This is the bottom plate of a 15 kg bench instrument that handles buffered saline. Positions are from the plate's centre, x across and y along.
- Four legs, 19 mm round with M5 threads, stand on top at x ±129, y ±207. The worst carries 220 N.
- A vacuum valve sits on top, with M5 threads in its underside at (-69, -189) and (-3, -189). It is turned with up to 2 N m. A second place for it is wanted at (±33, 191).
- Four rubber feet, 18 mm across and 5 high, take M4 x 12 screws at x ±136.5, y ±218.
- A rating plate lies on top, with M2 screws at 37 x 93 pitch round (-119, -13).
- Only the feet may touch the bench.
- 60 a year.

The plate has to stand saline and join legs, valve and feet. Cast acrylic sheet, 12.7 mm thick, does not corrode, and a router cuts outline and holes without tooling.

At 304 x 456 mm it just covers the feet, whose outer edges reach y 227. Each leg stands 13 mm from a foot, so its 220 N goes almost straight down and hardly bends the plate. The valve's 2 N m, on screws 66 mm apart, is 30 N a screw.

Leg and valve screws come from below in countersinks, so nothing hangs down between the feet and the top stays easy to wipe. Each foot laps 0.9 mm over the edge of the leg countersink beside it, so I have the leg screws fitted first and the feet after them; to take a leg off later, its foot comes off first. The M4 foot threads run right through; a 12 mm screw still cannot reach the top face. The M2 threads are blind, from above. Corners have a 6 mm radius.

The part in FreeCAD (millimetres):

```python
"""Base."""

import math
import FreeCAD as App
import Part
from FreeCAD import Vector

Z = Vector(0, 0, 1)
PIPE, PIPE_SMALL, UNF = 13.157, 9.73, 6.35  # G1/4, G1/8, 1/4-28 UNF
PITCH = {2: 0.4, 3: 0.5, 4: 0.7, 5: 0.8, 8: 1.25, 10: 1.5, UNF: 0.907, PIPE_SMALL: 0.907, PIPE: 1.337}
CORE = {2: 1.6, 3: 2.5, 4: 3.3, 5: 4.2, 8: 6.8, 10: 8.5, UNF: 5.5, PIPE_SMALL: 8.8, PIPE: 11.8}
CLEAR = {2: 2.4, 3: 3.4, 4: 4.5, 5: 5.5}
SUNK = {3: 6.3, 4: 9.4, 5: 10.4}  # ISO 2009 heads
DRILL_POINT = 118
PLATE_W, PLATE_L, PLATE_R = 304, 456, 6
BASE_T = 12.7
FOOT_SPAN = (273, 436)  # the feet lap over the leg countersinks, and go on after the leg screws
LEG_SPAN = (258, 414)
SPARE_HOLES = [(-33, 191), (33, 191)]  # a second place for the valve
LABEL, LABEL_AT, LABEL_SCREW_IN = (44, 100, 0.5), (-119, -13), 3.5
VALVE_X, VALVE_Y = -36, -211
VALVE_SCREWS = [(-33, 22), (33, 22)]


def grid(x_pitch, y_pitch, nx=2, ny=2):
    return [((i - (nx - 1) / 2) * x_pitch, (j - (ny - 1) / 2) * y_pitch) for i in range(nx) for j in range(ny)]


LABEL_SCREWS = grid(LABEL[0] - 2 * LABEL_SCREW_IN, LABEL[1] - 2 * LABEL_SCREW_IN)
DEPTH = {"foot": BASE_T, "label": 7, "tray": 13.5, "leaf": 16, "adjuster": 15.5, "latch": 12, "strike": 10, "guard": 12.5, "connector": 9, "valve": 13.5, "cover": 8.5}


def point_length(d):
    return d / 2 / math.tan(math.radians(DRILL_POINT / 2))


def drill_depth(d, depth):
    return depth + 3 * PITCH[d]


def tapped(d, depth):
    """A blind tapped hole, drilled three pitches deeper than its thread."""
    r, floor = CORE[d] / 2, drill_depth(d, depth)
    thread = Part.makeCylinder(d / 2, depth, Vector(0, 0, 0), -Z)
    drill = Part.makeCylinder(r, floor - depth, Vector(0, 0, -depth), -Z)
    point = Part.makeCone(r, 0, point_length(2 * r), Vector(0, 0, -floor), -Z)
    return thread.multiFuse([drill, point])


def sunk(d, depth):
    """A hole for a countersunk screw, going up from its head."""
    r = CLEAR[d] / 2
    head = SUNK[d] / 2 - r
    cone = Part.makeCone(SUNK[d] / 2, r, head)
    return cone.fuse(Part.makeCylinder(r, depth - head, Vector(0, 0, head)))


def holes(shape, points):
    """A copy of the hole at each point."""
    return [shape.translated(p) for p in points]


def level(points, z, shift=(0, 0)):
    return [Vector(x + shift[0], y + shift[1], z) for x, y in points]


base = Part.makeBox(PLATE_W, PLATE_L, BASE_T, Vector(-PLATE_W / 2, -PLATE_L / 2, 0))
corners = [e for e in base.Edges if e.BoundBox.ZLength > BASE_T / 2]
base = base.makeFillet(PLATE_R, corners)
base = base.cut(holes(sunk(5, BASE_T), level(grid(*LEG_SPAN) + SPARE_HOLES, 0) + level(VALVE_SCREWS, 0, (VALVE_X, VALVE_Y))))
base = base.cut(holes(Part.makeCylinder(4 / 2, BASE_T), level(grid(*FOOT_SPAN), 0)))
base = base.cut(holes(tapped(2, DEPTH["label"]), level(LABEL_SCREWS, BASE_T, LABEL_AT)))

result = base.removeSplitter()
Part.show(result)
```
